To release a tool, a ring outside our milling spindle's shaft has to push the drawbar inside it. We need the pin that joins the two, 400 a year.

The pin lies across the spindle axis; diameters are about that axis.
- Release ring: 58 mm bore, 74 mm outside, with a 16.00 mm cross hole. Two M4 set screws, parallel to the spindle axis and 33 mm to either side of it, come from the rear and must lock the pin. Sensors stand 0.75 mm outside the ring, so nothing may project from it.
- Shaft: 36 mm bore, with two slots 16.2 mm wide, in which the pin travels 6.5 mm.
- Drawbar: 35.95 mm across, with a 16.00 mm cross hole. It leads its air round the pin.

Each release puts up to 17.3 kN on the ring, and one million releases are required. Between them everything turns at up to 12,000 rpm. The pin is pushed in from the side at assembly.

Bending decides this pin. The ring holds it by 7 mm at each end and the drawbar takes the load in the middle. With the force spread evenly over both, each half bends over 23.5 mm: 8,650 N × 23.5 mm / 400 mm³ = about 510 MPa. At 12 mm diameter it would be about 1,200 MPa, too much for a million releases.

So the pin is solid and 15.98 mm thick, turned from 42CrMo4, hardened and ground. It slides into the 16.00 mm holes with 0.02 mm of play and keeps 0.22 mm in the shaft's slots.

It is 72 mm long. The corners of its flat ends then lie 36.8 mm from the spindle axis, just inside the ring's 37 mm. At 73 mm they would stand out toward the sensors.

Near each end a flat 4 mm wide and 1 mm deep takes the tip of a set screw. The screws hold the pin against sliding and turning, and the flats lie outside the highly bent middle. But the ring pushes from the screws' side: tightened down, they would hold the pin off the rear of its hole and take the push themselves, up to 8.65 kN on each M4. So they are set in thread lock and turned back a sixteenth of a turn from contact. That is 0.04 mm, more than the pin's play, and the tips still stand in the flats. Both ends have 0.5 mm chamfers for entry.

CAD program (FreeCAD, mm):

```python
"""Cross pin, drawn along z from one end: the spindle axis crosses it at z = 36, and the flats on +X face the spindle's rear."""

import FreeCAD as App
import Part
from FreeCAD import Vector

SLIP = 0.02
EDGE = 0.5
PIN_D = 16
PIN_L = 72
NOTCH_CIRCLE, NOTCH_W, NOTCH_DEEP = 66, 4, 1

pin = Part.makeCylinder((PIN_D - SLIP) / 2, PIN_L)
pin = pin.makeChamfer(EDGE, [e for e in pin.Edges if isinstance(e.Curve, Part.Circle)])

for side in (1, -1):  # flats for the set screws
    z = (PIN_L + side * NOTCH_CIRCLE) / 2
    corner = Vector(PIN_D / 2 - NOTCH_DEEP, -PIN_D / 2, z - NOTCH_W / 2)
    pin = pin.cut(Part.makeBox(2 * NOTCH_DEEP, PIN_D, NOTCH_W, corner))

result = pin
Part.show(result)
```
